The cover over a conveyor's belt drive has a flat face and a rim. Two of these parts, one turned half round from the other, make up the whole rim. Datum: midway between the drive's two shafts, on the outer face of the motor plate behind; x along the line of the shafts, z outward.

- Shafts at x = ±87.5. Pulleys and belt reach 22 from each shaft's axis and z = 35; the motor's shaft can shift 3 along x.
- The flat face has its inner side at z = 58. Its outline has radius 50 round both shafts, with straight sides between.
- Screw heads and a sheet behind the drive reach z = 5 within 47 of the shafts' line and axes, the motor's shift included; the sheet itself, under the rim, reaches z = 1.5.
- An M6 screw holds each part to a bracket, at x = 0, z = 28, on a straight side.
- Knocks from trolleys. 400 a year.

The rim is split into two equal pieces, so there is one part to cut and one setting to roll. Each has one long straight side, a half turn of radius 50, and 12 mm of straight past the bend. The joints therefore fall on flat sheet, where the ends butt square and are easy to weld, not on the curve.

The blank is a plain strip of 1.5 mm DC01, laser cut and then rolled at one end. It is welded to the flat face, and the finished cover is powder coated.

The strip is 54 mm wide. From the face at z = 58 it reaches back to z = 4, which leaves a gap of 2.5 mm over the rear sheet, too narrow for a finger. Inside, the radius of 48.5 leaves 26 mm round the pulleys, and still 23 after the motor has shifted. A Ø6.6 hole in the long straight side, midway between the shafts and 24 mm from the rear edge, takes the bracket's screw.

The part in CadQuery (millimetres):

```python
"""Guard wall. Half of the guard's rim: one straight side and one rolled end. Here z = 0 is its rear edge, 4 mm out from the motor plate's face."""

import math
import cadquery as cq

CLEAR = {2: 2.4, 2.5: 2.9, 3: 3.4, 4: 4.5, 5: 5.5, 6: 6.6, 8: 9, 12: 13.5, 16: 17.5}
SKIN = 1.5
PROFILE = 40
LEG_X = 125
RAIL_Z = 808
RAIL_FACE = LEG_X + PROFILE / 2
ROLLER = dict(z=RAIL_Z, drive=500)
DRIVE = dict(y=415, z=655, plate=10)
DRIVE_SPAN = math.hypot(ROLLER["drive"] - DRIVE["y"], ROLLER["z"] - DRIVE["z"])
GUARD = dict(radius=50, x=159, depth=54, lap=12, side_hole=28)


end, outer, inner = DRIVE_SPAN / 2, GUARD["radius"], GUARD["radius"] - SKIN
wall = (
    cq.Workplane("XY")
    .moveTo(GUARD["lap"] - end, outer)
    .lineTo(end, outer)
    .threePointArc((end + outer, 0), (end, -outer))
    .lineTo(end - GUARD["lap"], -outer)
    .lineTo(end - GUARD["lap"], -inner)
    .lineTo(end, -inner)
    .threePointArc((end + inner, 0), (end, inner))
    .lineTo(GUARD["lap"] - end, inner)
    .close()
    .extrude(GUARD["depth"])
)
side_hole = (
    cq.Workplane("XZ", origin=(0, inner, 0))
    .center(0, RAIL_FACE + DRIVE["plate"] + GUARD["side_hole"] - GUARD["x"])
    .circle(CLEAR[6] / 2)
    .extrude(-SKIN)
)

result = wall.cut(side_hole)
```
